The dirt bin of a robot vacuum cleaner empties through a doorway 166 mm wide and 34.8 mm high with 2 mm corners, and its door must close airtight against 1.5 kPa of suction inside the bin. With the door shut, its flat back lies 2.1 mm in front of the flat frame; measured from the doorway's edges, the two flats face each other over 3.9 mm below, 3.7 mm at the hinge side, 5.3 mm at the catch side and 8 mm above, and a rim on the door enters the opening 1 mm inside those edges. Dust and hair pass at every emptying, the door is shut by thumb, and 100,000 bins are built a year.

A thumb has to shut the door, so the seal must be soft: closed-cell foam, 3 mm thick, squeezed to 2.1 mm. Open-cell foam is softer still, but at this squeeze it lets air through. That 30 % takes up warp in the long door without much force. Suction pulls the door inwards and presses it tighter.

It is a closed frame, cut in one piece from sheet on a steel-rule die, so there is no joint at a corner to leak. The inner edge lies 0.2 mm outside the doorway. That keeps it out of the way of falling dirt and 1.2 mm clear of the door's rim.

The band is 3.2 mm wide. With the 0.2 mm it takes 3.4 of the 3.7 mm at the hinge side, the narrowest, which leaves 0.3 mm outwards; inwards, 0.2 mm brings it to the doorway's edge. So it has to be placed within 0.2 mm all round, and so limp a band needs a jig that locates in the doorway. As drawn, the band still misses this: a steel-rule die cuts soft foam only to about 0.4 mm, which no jig puts right. It must become 2.5 mm wide, with its inner edge 0.6 mm outside the doorway; of the 3.7 mm that leaves 0.6 mm outwards too, 0.4 mm for the cut and 0.2 mm for the placing. It is glued to the frame, where the swinging door can't drag it off. The outer corners have 5.4 mm radii, so the band keeps its width round the bends.

The model, in build123d:

```python
"""Door seal, with its glued face on z = 0 and the door toward +z.

x runs along the doorway from the hinge side, y upward; the doorway's lower corner at the hinge side is at x = -65, y = 17.
"""

import math
from build123d import *

DOORWAY = (-65, 101, 17, 51.8)
DOOR_SEAL_W = 3.2
DOOR_SEAL_T = 3


def outline(points, r=0):
    """A closed sketch through points; an entry of four numbers is an arc through the first two to the last two."""
    edges, here = [], tuple(points[0])
    for step in [*points[1:], points[0]]:
        there = tuple(step[-2:])
        if math.dist(here, there) > 1e-6:
            edges.append(Edge.make_three_point_arc(here, step[:2], there) if len(step) == 4 else Edge.make_line(here, there))
        here = there
    face = Face(Wire(edges))
    face = face if face.normal_at().Z > 0 else Face(Wire(edges).mirror(Plane.XY))
    return face.fillet_2d(r, face.vertices()) if r else face


def rect(x0, x1, y0, y1, r=0):
    return outline([(x0, y0), (x1, y0), (x1, y1), (x0, y1)], r)


def prism(sketch, z0, z1, angle=0, plane=Plane.XY):
    """The sketch, true at z0, extruded to z1; it narrows on the way by the draft angle."""
    solid = Solid.extrude(Pos(0, 0, z0) * sketch, (0, 0, z1 - z0))
    if angle:
        sides = [face for face in solid.faces() if abs(face.normal_at().Z) < 0.01]
        solid = solid.draft(sides, Plane((0, 0, z0), z_dir=(0, 0, z1 - z0)), angle)
    return plane.location * solid


def solids_of(shapes):
    return [solid for shape in shapes for item in (shape if isinstance(shape, list) else [shape]) for solid in item.solids()]


def cut(*shapes):
    add(solids_of(shapes), mode=Mode.SUBTRACT)


def doorway_sketch(grow):
    y0, y1, z0, z1 = DOORWAY
    return rect(y0 - grow, y1 + grow, z0 - grow, z1 + grow, max(2 + grow, 0.5))


with BuildPart() as seal:
    add(prism(doorway_sketch(0.2 + DOOR_SEAL_W), 0, DOOR_SEAL_T))
    cut(prism(doorway_sketch(0.2), 0, DOOR_SEAL_T))

result = seal.part
```
